- Stretches a round cleaning cloth and presses it on the glass. Users take it off by hand to wash the cloth.
- Datum: the glass, on the pad's axis.
- Cloth: 3 mm thick, with an elastic hem that grips behind the ring's edge.
- A like pad turns 146 mm away, so the radius over the cloth must stay below 73 mm.
- Drive wheel above: a rim from 13.5 to 15.5 mm high, with six notches 8.4 mm wide that reach in to a radius of 55 mm. A skirt of 49.85 mm radius hangs down to 8.5 mm.
- The robot's underside is at 19 mm.
- Air is drawn up inside the pad at 2,800 Pa. What leaks in under the ring is lost grip.
- 27 N toward the glass; up to 2.44 N m of torque, either way.
- Wet, with detergent. Two in each robot, 100,000 a year.

Leakage decides the foot. It is an unbroken ring from 50 to 66 mm in radius, so air has to cross 16 mm of pressed cloth. Windows under the catches would have made moulding easier, but each would be a short cut for the air.

So the catches are made to spring off the steel. Steel stands outside them too, and must draw back 13 mm first, or they have no room to bend: the mould opens in two steps. They are 8 mm wide and 1.3 mm thick, and hold by 0.6 mm on a ramp of 45°. The steel bends them most, by 0.8 mm over 10.5 mm of free length: a strain of 1.5 x 1.4 x 0.8 / 10.5² = 1.5%, which ABS bears if the roots are rounded. Sharp roots would about double the strain there, and users bend the catches at every wash, so each catch has a radius of 0.6 mm where its inner and outer faces meet the foot. I expect about 35 N to push the ring on and 65 N to pull it off.

The heel is rounded, so the cloth wraps it without a crease and measures 144 mm across. Twelve ribs fill the hem from inside. Under the foot, 24 studs, 0.7 mm high, bite into the cloth and turn it with the ring.

The model, in build123d:

```python
"""Cloth ring. Its foot is whole, since the cloth under it seals the vacuum."""

import math
from build123d import *

DRAFT = 1  # on all moulded walls, bosses and ribs
FINE_DRAFT = 0.6  # in cored holes and on thin ribs
PAD_R, CLOTH_T, PAD_EDGE_R, HEM_R = 72, 3, 6, 11.5
HEM_IN = PAD_R - HEM_R - CLOTH_T
RING_R = 50
RING_WALL = 2
WHEEL_Z = 13.5
WHEEL_T = 2
LATCHES, LATCH_R, LATCH_W, LATCH_T, BARB, LATCH_TOP = 6, 55.2, 8, 1.3, 0.6, 17.9  # on with about 35 N, off with about 65 N
LATCH_ROOT_R = 0.6  # sharp roots would about double the strain
ELASTIC_T = 0.8
GRIPS, GRIP_R, GRIP_D, GRIP_H = 24, 61, 2.2, 0.7  # studs that drive the cloth


def taper(height, draft=DRAFT):
    return abs(height) * math.tan(math.radians(draft))


def studs(places, d, z0, z1, draft=DRAFT, on=Plane.XY):
    """Round bosses, or the pins of holes: d across at z0, narrowing toward z1."""
    solids = []
    for x, y, *_ in map(tuple, places):
        foot = Plane(on.from_local_coords((x, y, z0)), z_dir=on.z_dir * (1 if z1 > z0 else -1))
        height = abs(z1 - z0)
        solids.append(Solid.make_cone(d / 2, d / 2 - taper(height, draft), height, foot) if draft else Solid.make_cylinder(d / 2, height, foot))
    return solids


def block(x0, x1, y0, y1, z0, z1, draft=DRAFT):
    """A rib or pad that narrows from z0 toward z1."""
    t = taper(z1 - z0, draft)
    ends = [Wire.make_polygon([(x0 + k, y0 + k, z), (x1 - k, y0 + k, z), (x1 - k, y1 - k, z), (x0 + k, y1 - k, z)]) for k, z in ((0, z0), (t, z1))]
    return Solid.make_loft(ends, ruled=True)


def polar(r, angle):
    return Vector(r, 0).rotate(Axis.Z, angle)


foot = CLOTH_T + RING_WALL
edge, catch, tip = PAD_R - CLOTH_T, WHEEL_Z + WHEEL_T, LATCH_R - 0.2 - BARB
lean = taper(catch - CLOTH_T, FINE_DRAFT)
with BuildPart() as latch:
    with BuildSketch(Plane.XZ):
        Polygon((LATCH_R + lean, CLOTH_T), (LATCH_R + LATCH_T + 2 * lean, CLOTH_T), (LATCH_R + LATCH_T, LATCH_TOP), (LATCH_R + 0.15, LATCH_TOP),
                (tip, catch + BARB + 0.2), (tip, catch + BARB), (LATCH_R, catch - 0.2), align=None)  # a lead-in of 30 degrees, and a ramp of 45 that lets go
    extrude(amount=LATCH_W, both=True)
    add(block(RING_R, edge, -LATCH_W / 2 - 0.1, LATCH_W / 2 + 0.1, CLOTH_T, LATCH_TOP + 1, FINE_DRAFT), mode=Mode.INTERSECT)
with BuildPart() as rib:
    add(block(HEM_IN + 0.5, edge - 1.5, -0.8, 0.8, foot - 1, 16))
    with Locations((0, 0, PAD_EDGE_R)):
        Torus(PAD_R - HEM_R, HEM_R - CLOTH_T - ELASTIC_T, mode=Mode.INTERSECT, rotation=(0, 0, 90))
with BuildPart() as ring:
    with BuildSketch(Plane.XZ):
        with BuildLine():
            heel = CenterArc((PAD_R - PAD_EDGE_R, PAD_EDGE_R), PAD_EDGE_R - CLOTH_T, -90, 90)
            Polyline(heel @ 1, (edge - 0.6, 9), (edge - 2.1, 9), (edge - 2.6, foot), (RING_R + RING_WALL + 0.1, foot), (RING_R + RING_WALL - 0.1, WHEEL_Z),
                     (RING_R + 0.1, WHEEL_Z), (RING_R - 0.1, CLOTH_T), heel @ 0)
        make_face()
    revolve(axis=Axis.Z)
    with PolarLocations(0, LATCHES):
        add(latch.part)
    fillet(ring.edges().filter_by(GeomType.LINE).filter_by(lambda edge: abs(edge.center().Z - foot) < 0.01 and edge.length > LATCH_W / 2), LATCH_ROOT_R)  # where the latches' inner and outer faces meet the foot
    with PolarLocations(0, 2 * LATCHES, 15):
        add(rib.part)  # ribs that fill the hem
    add(studs([polar(GRIP_R, k * 360 / GRIPS) for k in range(GRIPS)], GRIP_D, CLOTH_T, CLOTH_T - GRIP_H, 30))

result = ring.part
```
